A smooth 2 mm steel shaft passes through both plates of an open toy gearbox and must not slide out or turn up as a bare end. One cap goes on each end.

- The shaft stands 8 mm out of each plate, with a 0.2 mm chamfer. The holes in the plates are 2.05 mm.
- Pushed on by a child's fingers, without tools or glue, and pulled off again for service.
- Below the gearbox a moving part passes 3.2 mm from the shaft's axis, and a fixed plate lies 16 mm away.
- Above the gearbox the wall of the motor holder stands 2.7 mm from the shaft's axis.
- The shaft carries no thrust beyond its own weight.
- 40,000 a year, indoors.

Grip has to come from the cap alone, because the shaft is smooth. A soft TPE sleeve with a 1.8 mm bore stretches by 0.2 mm over the steel and holds by friction. It can still be pulled off.

The bore is 8.1 mm deep, so the cap seats on the plate just before the shaft touches its closed end. A 0.3 mm lead-in helps it start. At the open end a 5 mm flange, 2.2 mm high, covers the hole in the plate and gives fingers an edge to pull. It stays 0.7 mm clear of the part that passes below, and 0.2 mm clear of the motor holder above, so it can't be made wider.

Above the flange the cap is 4 mm across, with 1.1 mm of wall, and it narrows to 2.9 mm at the tip. The outside narrows all the way from the flange, so the moulding leaves its cavity without a split tool. The bore is straight, and the soft material lets it be stripped off its core pin.

The part in build123d (millimetres):

```python
"""Shaft cap."""

from build123d import *

LEAD_IN = 0.3
CAP_BORE = 1.8  # stretched over the smooth shaft
CAP_FLANGE, CAP_FLANGE_H, CAP_D, CAP_SHOULDER, CAP_TIP, CAP_L, CAP_DEPTH = 5, 2.2, 4, 6.4, 2.9, 9.3, 8.1

with BuildPart() as cap:
    with BuildSketch(Plane.XZ) as section:
        Polygon(
            (CAP_BORE / 2 + LEAD_IN, 0), (CAP_FLANGE / 2, 0), (CAP_FLANGE / 2 - 0.05, CAP_FLANGE_H), (CAP_D / 2, CAP_FLANGE_H),
            (CAP_D / 2 - 0.1, CAP_SHOULDER), (CAP_TIP / 2, CAP_L), (0, CAP_L), (0, CAP_DEPTH), (CAP_BORE / 2, CAP_DEPTH),
            (CAP_BORE / 2, LEAD_IN), align=None,
        )
        fillet([v for v in section.vertices() if v.X > CAP_D / 2 + 0.1 and v.Y > 1], LEAD_IN)
    revolve(axis=Axis.Z)

result = cap.part
```
